The brand that sells this gripper prints its own name and type on each one, so the maker supplies a blank field.

- Place: the floor of a band sunk 0.3 mm into an anodised aluminium face. The floor is 16 mm wide and 46.5 mm long, flat and without holes.
- Printable area: at least 25 × 7 mm.
- Nothing may stand above the face, which can be bolted to a bracket.
- It meets grease and fingers, in a dry hall, and must stay on for the gripper's life.
- 20,000 a year, put on by hand.

Polyester film takes print and stands up to grease, where paper would soak it up. With its own adhesive it needs no other fixing.

The film is 0.1 mm thick, so it lies 0.2 mm below the face and a bracket can't rub on it. I make it 29.5 × 8 mm. That covers the printable area with a margin, and leaves 4 mm of bare floor on each side, so it needs no careful aim by hand.

The corners are rounded to 0.5 mm, because a sharp corner is where a label starts to lift. A flat outline like this is cut on a simple steel-rule die.

The part in build123d (millimetres):

```python
"""Label."""

from build123d import *

LABEL_L = 29.5
LABEL_W = 8
LABEL_T = 0.1
LABEL_R = 0.5

with BuildPart() as label:
    with BuildSketch():
        RectangleRounded(LABEL_L, LABEL_W, LABEL_R)
    extrude(amount=LABEL_T)

result = label.part
```
